An operator opens and shuts a switch by hooking an insulated stick into an eye. Design that eye.

- The hook fits a bore of 25 to 35 mm and needs at least 10 mm of room between bore and base.
- The eye stands on a steel base plate 4 mm thick and 22 mm wide, and is welded to it from below through a slot of 12.4 x 4.4 mm.
- The stick pulls or pushes with up to 250 N, in any direction in the plane of the eye.
- Its centre belongs 29 mm above the base, where the lever to the switch's pivot is right.
- Dry indoor air, -25 to 40 °C.
- 3,000 a year.

I cut the eye flat from 4 mm S235 by laser, since the slot takes that thickness and the steel welds well. It is tumbled to take off sharp edges, and zinc plated after welding.

The bore is 30 mm, in the middle of the hook's range, and leaves 14 mm down to the base. The outside is 42 mm, so the rim is 6 mm wide. Taken as a free ring, it sees 250 x 18 / π = 1.43 N m, which on 24 mm³ is 60 MPa.

A neck 22 mm wide, as wide as the base, carries sideways pulls: 250 N at 29 mm gives 7.3 N m, or about 76 MPa in the narrower tenon below it. It blends into the rim with 5 mm radii.

Under the neck a tenon 12 mm wide locates the eye in the slot. It is only 2 mm long, half the base's thickness, which leaves room for the weld.

The part in build123d (millimetres):

```python
"""Pull ring."""

from build123d import *

RING_OD, RING_BORE, RING_H, RING_T, RING_NECK, RING_BLEND = 42, 30, 29, 4, 22, 5
RING_TENON = 12
UPWARD = (Align.CENTER, Align.MIN)

with BuildPart() as ring:
    with BuildSketch() as eye:
        Rectangle(RING_NECK, RING_H, align=UPWARD)
        with Locations((0, RING_H)):
            Circle(RING_OD / 2)
        fillet(eye.vertices().group_by(Axis.Y)[1], RING_BLEND)
        Rectangle(RING_TENON, RING_T / 2, align=(Align.CENTER, Align.MAX))  # leaves room for the weld
        with Locations((0, RING_H)):
            Circle(RING_BORE / 2, mode=Mode.SUBTRACT)
    extrude(amount=RING_T / 2, both=True)

result = ring.part
```
